- Moves one digit of a demonstration hand, once a turn at 55 rpm. The same part serves three fingers and the thumb: 200 a year.
- Stroke 3.4 mm, rising and falling smoothly.
- Sits on a hexagon shaft, 3.96 mm across flats, in a space 5 mm long between sleeves 7.5 mm across. One of the four has a flange 9.8 mm across on one side instead, and the two at the shaft's ends have a clip 7 mm across on their outer side.
- A finger's push rod stands on it with a flat foot, 3 mm thick. It must stay on though it leans up to 14° along the shaft.
- For the thumb, a yoke 3 mm thick embraces it with a slot 11.1 mm wide.
- A push on a fingertip presses a foot down with up to 220 N; the leaning one also pushes sideways with about 40 N.
- The four are not all set at the same angle, and the fitter must be able to see which way each one points.

A round eccentric gives the smooth stroke and can be turned. Its throw is half the stroke, 1.7 mm, and the yoke's slot sets the track at 11 mm. On the thin side 3.8 mm is left from the shaft's centre to the track, or 1.5 mm outside the hexagon's corners.

The track is 3.3 mm wide between two rims 0.65 mm high. The rims are coned at 45°, so they take the leaning rod's side thrust and guide a foot back onto the track. The yoke fits between them as well.

Greased acetal runs quietly. Under 220 N the contact peaks at √(73 × 1,600 / (π × 5.5)), about 82 MPa, which it stands briefly but not for long.

The blank is turned about the track's centre, then drilled and broached 1.7 mm off it, to 4.04 mm across flats. The hexagon gives steps of 60°. A 1.5 mm hole through the thick side shows where the throw points. Both mouths are countersunk for the shaft.

The model, in OpenSCAD:

```openscad
// Cam.

$fn = 96;
eps = 0.01;

CAM_D = 11;
CAM_THROW = 1.7;
CAM_T = 5;
TRACK_W = 3.3;
CAM_RIM = 0.65;  // coned rims keep a rod's foot on the track, and take the side thrust of its lean
TIMING_AT = 5;  // a hole on each cam's throw, by which it is set in phase
TIMING_D = 1.5;
HEX_BORE = 4.04;
HEX_MOUTH = 5;

RIM_D = CAM_D + 2 * CAM_RIM;

// Revolves corners [diameter, z] about Z.
module turned(profile) {
    rotate_extrude()
        polygon([for (p = profile) [p[0] / 2, p[1]]]);
}

module hexagon(flats, z0, z1) {
    translate([0, 0, z0])
        cylinder(d = flats / cos(30), h = z1 - z0, $fn = 6);
}

// Lead-ins of 90 degrees at the lower and the upper end of a bore on Z.
module mouths(d, z0, z1) {
    depth = (d - 1) / 2;
    translate([0, 0, z0 - eps])
        cylinder(d1 = d + 2 * eps, d2 = 1, h = depth + eps);
    translate([0, 0, z1 - depth])
        cylinder(d1 = 1, d2 = d + 2 * eps, h = depth + eps);
}

function cam_profile(top) =
    let (half = TRACK_W / 2)
    [
        [0, -CAM_T / 2],
        [RIM_D, -CAM_T / 2],
        [RIM_D, -half - CAM_RIM],
        [CAM_D, -half],
        [CAM_D, half],
        [RIM_D, half + CAM_RIM],
        [RIM_D, top],
        [0, top]
    ];

module cam() {
    difference() {
        translate([CAM_THROW, 0, 0])
            turned(cam_profile(CAM_T / 2));
        hexagon(HEX_BORE, -CAM_T, CAM_T);
        mouths(HEX_MOUTH, -CAM_T / 2, CAM_T / 2);
        translate([TIMING_AT, 0, -CAM_T])
            cylinder(d = TIMING_D, h = 2 * CAM_T);
    }
}

cam();
```
